A press-on tyre must not creep round or walk off its wheel. Please design the piece that holds it from the outside.

The datum is the wheel's axis and the outer face of its hub ring. The tyre has a steel band of 170 bore, which stands 0.3 mm proud of that face. At its inner end the band rests against a lip 178 across. The reducer's drum, 120 in diameter, passes through the hub ring and stands 2.3 mm out of the face. Eight M6 screws on a 142 circle hold the whole wheel to the drum, and they are yours to use. On the vehicle's skirt, the wheel arch over the top of the tyre begins 14.3 mm outboard of the face; the other fittings that face the wheel stand further out.

The wheel passes up to 60 N m in both directions, in a dry hall. We build 50 wheels a year.

The eight wheel screws already pass the right spot, so a flat ring under their heads can squeeze the band against its lip. No extra fasteners are needed.

The outside is 178, the same as the lip, so the band is gripped over the same 4 mm at both ends. The bore is 121 and clears the drum by 0.5 all round. Since the band stands 0.3 proud, the ring meets it before it meets the hub.

To hold 60 N m by friction at two faces, with 0.15 and a mean radius of 87 mm, the squeeze must be 60 / (2 × 0.15 × 0.087) = 2,300 N. Eight M6 screws give many times that. The ring is 5 mm thick; with 6 mm screw heads and the band's 0.3 mm it takes 11.3 of the 14.3 mm outboard, which leaves 3 mm to the wheel arch.

It is laser-cut from S235 with 6.6 mm holes, then zinc plated, as paint under the screw heads would settle and cost preload.

CAD program (build123d, mm):

```python
"""Clamp ring. z = 0 is its side on the tyre's band, 0.3 outboard of the hub ring's face; z points outboard."""

import math
from build123d import *

CLEAR = {3: 3.4, 4: 4.5, 5: 5.5, 6: 6.6, 8: 9, 10: 11}  # ISO 273 clearance holes
DRUM_D = 120
DRUM_PCD = 142
DRUM_SCREWS = 8
RIM_LIP_D = 178
CLAMP_T = 5
ADD, CUT = Mode.ADD, Mode.SUBTRACT


def circle_of(diameter, count, start=0):
    return [(diameter / 2 * math.cos(a := math.radians(start + 360 * k / count)), diameter / 2 * math.sin(a)) for k in range(count)]


def dots(spots, d, mode=ADD):
    with Locations(*spots):
        Circle(d / 2, mode=mode)


def peg(d, n0, n1, spots=((0, 0),), plane=Plane.XY, mode=ADD):
    with BuildSketch(plane.offset(n0)) as outline:
        dots(spots, d)
    extrude(outline.sketch, amount=n1 - n0, dir=plane.z_dir, mode=mode)


def hole(d, n0, n1, spots=((0, 0),), plane=Plane.XY):
    peg(d, n0, n1, spots, plane, CUT)


with BuildPart() as ring:
    peg(RIM_LIP_D, 0, CLAMP_T)
    hole(DRUM_D + 1, 0, CLAMP_T)
    hole(CLEAR[6], 0, CLAMP_T, circle_of(DRUM_PCD, DRUM_SCREWS))

result = ring.part
```
